- Where it works: near the rear hinge of a robot arm's second segment, a channel that is open below. It ties the lower edges of the two side walls, so that they neither spread nor close when the arm is twisted.
- Datum: the hinge's axis, x along the segment, z up.
- Walls: 5 mm steel, welded and painted, inner faces 128 mm apart. Each has a countersunk hole for an M6 × 16 screw at x 105, z −78.
- Neighbours: a cylinder's eye, 17 mm in radius, about (53, −70), between two bosses on the walls, 19 mm in radius; and a cover under the channel, fitted later, which starts at x 135 and reaches up to z −88.
- Load: push and pull in turn, within what one M6 screw holds at each end.
- It is fitted after the cylinders and comes out for their repair.
- Rain and wash water reach it. Ten a year.

A straight bar between two screws is the shortest path for push and pull, and it comes out when a cylinder has to. It is cut from 16 mm bright S235 bar, whose surface needs no turning, and zinc-plated against wash water.

It is 127.2 mm long, 0.4 mm short of the wall at each end. A gap of 0.1 mm would be too little between welded, painted walls: 0.1 mm of paint on each fills it, and a lean of 0.1° from welding brings a wall in by another 0.2 mm at the bar, some 100 mm below the channel's top. With 0.4 mm the bar slips in, and the screws draw both walls onto its ends, so it resists push as well as pull.

The M6 × 16 screws reach 11 mm past the walls. The threads are 14 mm deep, so a screw always tightens on its head and never on the hole's end. Sixteen millimetres leaves 5 mm of steel round the thread, and about 28 mm to the cylinder's eye, 26 mm to the bosses beside it and 24 mm to the cover. Small chamfers at the ends keep burrs off the seats.

The part in CadQuery (millimetres):

```python
"""Second tie bar. The origin is the bar's middle, at x 105, z -78 from the hinge's axis; z here runs along the bar, across the segment."""

import cadquery as cq

PITCH = {3: 0.5, 4: 0.7, 5: 0.8, 6: 1, 8: 1.25, 10: 1.5, 12: 1.75, 14: 1.5, 16: 1.5, 20: 1.5, 22: 1.5, 30: 1.5}  # ISO 261; fine from M14
HALF = {1: 76, 2: 69, 3: 62, 4: 55}
WALL = 5
WELD_PLAY = 0.4  # each side of a piece that goes between welded, painted walls
TIE_BAR_THREAD = 14


def tapped(body, face, size, depth):
    """Blind threads, each with its core hole three pitches deeper."""
    return (
        body.faces(face)
        .workplane(origin=(0, 0, 0))
        .cboreHole(size - PITCH[size], size, depth, depth + 3 * PITCH[size])
    )


n = 2

half = HALF[n] - WALL - WELD_PLAY  # the screws draw the walls onto the bar's ends
bar = cq.Workplane("XY").circle(8).extrude(half, both=True).edges("%CIRCLE").chamfer(0.5)
for end in ("<Z", ">Z"):
    bar = tapped(bar, end, 6, TIE_BAR_THREAD)

result = bar
```
